A tool rail is screwed to the outside of a nylon robot arm, and its screws need something solid to hold on the inside. That is this part.

Take the rail's centre line and its mid-length as datum. Four M5 screws come through the 6 mm wall on the centre line, at ±20 and ±32 mm, and reach 5 mm beyond its inner face. The wall is flat for 88 mm there, and screw bosses leave 16 mm free above and below the line. Within that room the arm gets a rim 2 mm high round the plate, with 0.15 mm of play on each side.

The tools weigh 2 kg, with their centre about 75 mm out from the wall. A shot adds 65 N along the rail, 66 mm out. The rail's foot is 15.7 mm wide. Everything sits inside the closed arm. Quantity: 150 a year.

Threads in nylon would creep under a tool that hangs out sideways, so all four screws go into one metal plate. It is 6061-T6, laser cut, with its M5 holes tapped in a jig.

The thickness is 5 mm, because that is what the screws reach: every turn of thread is used and nothing sticks out into the arm.

The screws stand in a single row, so the tools try to tip the rail over the edge of its foot. Their 2 x 9.81 x 0.075 = 1.5 N m over 7.85 mm makes about 190 N, shared by four screws. The plate is 20 mm high, wider than the rail's foot, to spread this pull over the wall. At 76 mm long it ends 6 mm beyond the outer screws. Its corners have a 2 mm radius.

CAD program (CadQuery, mm):

```python
"""Rail plate. Backs the wall behind the tool rail, which is screwed through the wall into it.
x runs along the rail, whose mid-length is at x = 144 and centre line at y = -10. The wall's inner face is at z = 0, and z points into the arm."""

import cadquery as cq

RAIL_Z0 = -10
RAIL_SCREWS = (112, 124, 164, 176)
RAIL_PLATE_T = 5

RAIL_HOLES = [(u, RAIL_Z0) for u in RAIL_SCREWS]

plate = (
    cq.Workplane("XY")
    .moveTo((RAIL_SCREWS[0] + RAIL_SCREWS[-1]) / 2, RAIL_Z0)
    .rect(RAIL_SCREWS[-1] - RAIL_SCREWS[0] + 2 * 6, 2 * 10)
    .extrude(RAIL_PLATE_T)
    .edges("|Z")
    .fillet(2)
)

holes = cq.Workplane("XY").pushPoints(RAIL_HOLES).circle(5 / 2).extrude(RAIL_PLATE_T)

result = plate.cut(holes)
```
